Design the sheet for the core of a ten-pole motor rotor, 49 mm long when stacked. It presses on a knurled shaft seat of 15.04 mm and carries ten bonded magnets, each 7 mm wide and 2.8 thick at the middle, flat below, whose crowns must lie on a 28.8 mm circle under a glass-fibre wrap. The rotor gives 3.81 N m at peak and turns at up to 5000 rpm in about 100 °C. Magnets must be evenly spaced without a fixture. Yearly need: 1.4 million sheets.

Ten flats at 11.6 from the axis follow from the magnets: 14.4 to the crown less 2.8. Between the flats I add small ribs, 0.5 high, which leave 7.1 for each 7 mm magnet. They space the magnets during bonding and back up the glue. At peak each magnet pushes sideways with only 3.81 / 0.0116 / 10 = 33 N, spread along 49 mm.

The ribs are about 0.4 wide at the foot, just over the sheet's thickness, which a progressive die can still punch. Their outer corners are R0.2.

The material is M270-35A, 0.35 thick, so 140 sheets make the core. The strip comes coated with bonding varnish and the stack needs no rivets. The bore is 15, so the core is 0.04 tight on its seat before the knurl bites. At least 4.1 of steel lies between bore and flats to lead the flux from pole to pole.

The part in CadQuery (millimetres):

```python
"""Rotor lamination."""

from math import cos, hypot, radians, sin
import cadquery as cq

SHEET_T = 0.35
POLES, CORE_FLAT, CORE_BORE, CORE_RIB = 10, 11.6, 15, 0.5
MAGNET_W = 7


def polar(r, angle):
    return r * cos(radians(angle)), r * sin(radians(angle))


def turned(x, y, angle):
    c, s = polar(1, angle)
    return x * c - y * s, x * s + y * c


POLE_ANGLES = [k * 360 / POLES for k in range(POLES)]


def rotor_outline():
    """Ten flats, with a small rib between them that spaces the magnets."""
    y = MAGNET_W / 2 + 0.05
    flat = [(CORE_FLAT + CORE_RIB, -y), (CORE_FLAT, -y), (CORE_FLAT, y), (CORE_FLAT + CORE_RIB, y)]
    return [turned(*p, a) for a in POLE_ANGLES for p in flat]


points = rotor_outline()
tip_radius = hypot(*points[0])

result = (
    cq.Workplane("XY")
    .polyline(points)
    .close()
    .extrude(SHEET_T)
    # outer corners of the ribs
    .edges("|Z")
    .filter(lambda e: hypot(e.Center().x, e.Center().y) > tip_radius - 0.1)
    .fillet(0.2)
    .faces(">Z")
    .workplane(origin=(0, 0, SHEET_T))
    .hole(CORE_BORE)
)
```
